Left wall of a driverless forklift's welded chassis. x runs back from the load axle, z up from the floor; the outer face lies 570 from the truck's middle.

- Floor plate: z 75 to 100, welded to the inner face.
- Leg plate: ends at x 311, z 85 to 265.
- Cross beam: x 603 to 663, z 920 to 1,057; brings 20 kN from the mast.
- Rear wall: 10 thick, outer face at x 1,733, ends 470 from the middle.
- Deck: level at z 1,275 from x 735 to 1,420, then falls 19°.
- Door: 510 x 630, centred at x 905, z 620, laps its opening by 8. M5 hinge screws at x 624, z 380, 428, 812 and 860.
- Stop button: 22 mm, at x 826, z 1,163; clamps 1 to 6 mm; its 40 x 32 contact block sits behind.
- The 4.6 t truck is craned by bars welded inside, under the deck.
- 40 a year.

The wall ties floor, beam, deck and rear together, so I make it one 10 mm S355 plate, laser-cut and bent. Ten millimetres also gives the M5 hinge screws a full thread without nuts.

At the rear the plate turns the corner on a 20 mm inside radius and runs 100 mm inboard. It meets the rear wall there edge to edge, so the butt weld lies on a flat face and not on the corner.

The door opening is 494 x 614 with 8 mm corners, which leaves the door its 8 mm lap all round. The stop button can't clamp 10 mm, so a 56 mm recess from inside thins the wall to 5. That clears the contact block, which is 51 across its corners.

The top edge follows the deck and its 19° fall. The front edge is an arc of R1,800 from the leg up to z 1,212, and it stays ahead of the cross beam, so the beam's end can be welded all round but for its lower rear corner. There the door opening bares 5 x 6 mm of it, and the weld loses some 12 of its 394 mm.

The model, in CadQuery:

```python
"""Left side wall. x and z are the truck's; y = 0 is the middle of the plate's thickness, and +y points inboard."""

import math
import cadquery as cq

GAP = 0.5  # the stop button's play in its hole


def both(size, middle=0):
    return (middle - size, middle + size)


WALL = 10
CLEARANCE = 75
DECK_Z, DECK_FRONT, DECK_REAR = 1275, 735, 1420
REAR_X, REAR_SLOPE = 1733, 19
CORNER_R, CORNER_FLANGE = 30, 100  # the side walls are bent round the rear corners, and butt-welded to the rear wall
BEND_X = REAR_X - CORNER_R
REAR_Z = DECK_Z - (BEND_X - DECK_REAR) * math.tan(math.radians(REAR_SLOPE))
WING_X, WING_Z, WING_R = 311, 300, 1800  # the side wall's curved front edge
BROW_Z, CHIN_Z = 1212, 1062
BROW_X, CHIN_X = (WING_X + WING_R - math.sqrt(WING_R**2 - (z - WING_Z) ** 2) for z in (BROW_Z, CHIN_Z))
DOOR_X, DOOR_Z, DOOR_W, DOOR_H, DOOR_LAP = 650, 620, 510, 630, 8
HINGE_X = 645
HINGE_Z = both(216)
HINGE_REACH, HINGE_SCREWS = 21, both(24)
WALL_HINGE_SCREWS = [(HINGE_X - HINGE_REACH, DOOR_Z + z + dz) for z in HINGE_Z for dz in HINGE_SCREWS]
STOP_AT = (826, 1163)
STOP_SEAT_D, STOP_PANEL = 56, 5  # a 22 mm operator takes a panel of 1 to 6 mm, so the wall is thinned from inside
PORT_THREAD = 22

side = (
    cq.Workplane("XZ")
    .moveTo(WING_X, WING_Z)
    .lineTo(WING_X, CLEARANCE)
    .lineTo(BEND_X, CLEARANCE)
    .lineTo(BEND_X, REAR_Z)
    .lineTo(DECK_REAR, DECK_Z)
    .lineTo(DECK_FRONT, DECK_Z)
    .lineTo(BROW_X, BROW_Z)
    .threePointArc((CHIN_X, CHIN_Z), (WING_X, WING_Z))
    .close()
    .extrude(WALL / 2, both=True)
    .edges("|Y")
    .filter(lambda e: e.Center().z > REAR_Z + 1)
    .fillet(20)
)

# A bent strip
corner = (
    cq.Workplane("XY", origin=(0, 0, CLEARANCE))
    .moveTo(BEND_X - WALL, -WALL / 2)
    .lineTo(BEND_X, -WALL / 2)
    .tangentArcPoint((REAR_X, CORNER_R - WALL / 2), relative=False)
    .lineTo(REAR_X, CORNER_FLANGE - WALL / 2)
    .lineTo(REAR_X - WALL, CORNER_FLANGE - WALL / 2)
    .lineTo(REAR_X - WALL, CORNER_R - WALL / 2)
    .tangentArcPoint((BEND_X, WALL / 2), relative=False)
    .lineTo(BEND_X - WALL, WALL / 2)
    .close()
    .extrude(REAR_Z - CLEARANCE)
)

door = (
    cq.Workplane("XZ", origin=(DOOR_X + DOOR_W / 2, 0, DOOR_Z))
    .rect(DOOR_W - 2 * DOOR_LAP, DOOR_H - 2 * DOOR_LAP)
    .extrude(WALL, both=True)
    .edges("|Y")
    .fillet(8)
)
stop_hole = cq.Workplane("XZ").pushPoints([STOP_AT]).circle((PORT_THREAD + GAP) / 2).extrude(WALL, both=True)
stop_seat = (
    cq.Workplane("XZ", origin=(0, STOP_PANEL - WALL / 2, 0))
    .pushPoints([STOP_AT])
    .circle(STOP_SEAT_D / 2)
    .extrude(-WALL)
)
hinge_holes = cq.Workplane("XZ").pushPoints(WALL_HINGE_SCREWS).circle(5 / 2).extrude(WALL, both=True)

wall = side.union(corner).cut(door).cut(stop_hole).cut(stop_seat).cut(hinge_holes)

result = wall
```
